This small block ties a drone's mast to the deck below it. The mast is two upright plates with 16 mm between them, and the block fills that gap. A hexagonal pin, 5.5 mm across flats and 16 mm long, crosses it 11 mm above the deck. The pin is tapped M3 at both ends and takes a screw through each plate, so it must not turn while they are tightened. From below, one M3 × 6 screw comes up through the 1.2 mm deck on the block's centre. The plates' legs are 12 mm wide at the narrower place. When the cage hits a ceiling, the mast tips and lifts one foot with up to 110 N. Two per mast: 100 a year.

The neighbours set the 16 mm width and both hole positions. What remains is how to hold the pin and the deck screw.

A hexagonal bore, 6 mm across flats, keeps the pin from turning, so one key is enough for both plates. Such a bore is awkward to machine but free in sintering, and PA12 is strong enough for this load.

The deck screw goes into a brass insert, because a thread cut in nylon would wear with each removal. Its hole is 4 mm across and 6 mm deep. The screw reaches 4.8 mm into it, and at least 1.5 mm of nylon is left under the pin. An M3 insert in nylon holds several times the 110 N.

The block is 12 mm long, like the narrower leg, and 17 mm high, which leaves about 2.5 mm or more beside and above the pin. The two upper edges have 2 mm chamfers.

The part in FreeCAD (millimetres):

```python
"""Mast foot."""

import math

import FreeCAD as App
import Part
from FreeCAD import Vector

DECK_T, GAP, UNDER = 1.2, 37, 128.5
LOW = UNDER + DECK_T
HIGH = LOW + GAP
TOP = HIGH + DECK_T
INSERT_D = 4
POST_FLATS = 5.5
LEAD_IN, PLAY = 0.4, 0.25  # PLAY: a side, where a sintered piece takes another
MAST_W = 16
MAST_FOOT_L = 12
MAST_FOOT_H = 17
FOOT_PIN_Z = TOP + 11
SIDES = (1, -1)


def post_bore(length):
    """A hexagon with a lead-in at each end; it keeps a standoff from turning."""
    flats = POST_FLATS + 2 * PLAY
    r = flats / 2 / math.cos(math.radians(30))
    angles = [math.radians(60 * i) for i in range(6)]
    points = [Vector(-length / 2, r * math.cos(a), r * math.sin(a)) for a in angles]
    hexagon = Part.Face(Part.makePolygon(points + points[:1]))
    bore = hexagon.extrude(Vector(length, 0, 0))
    cones = [
        Part.makeCone(flats / 2 + 0.7, flats / 2 - 0.1, 2 * LEAD_IN,
                      Vector(s * length / 2, 0, 0), Vector(-s, 0, 0))
        for s in SIDES
    ]
    return bore.multiFuse(cones).removeSplitter()


bore = post_bore(MAST_W)
foot = Part.makeBox(MAST_W, MAST_FOOT_L, MAST_FOOT_H, Vector(-MAST_W / 2, -MAST_FOOT_L / 2, 0))
top_edges = [
    e for e in foot.Edges
    if e.BoundBox.ZMin > MAST_FOOT_H - 0.01 and abs(e.CenterOfMass.x) < 0.01
]
foot = foot.makeChamfer(2, top_edges)
foot = foot.cut(bore.translated(Vector(0, 0, FOOT_PIN_Z - TOP)))
foot = foot.cut(Part.makeCylinder(INSERT_D / 2, 6))

result = foot.removeSplitter()
Part.show(result)
```
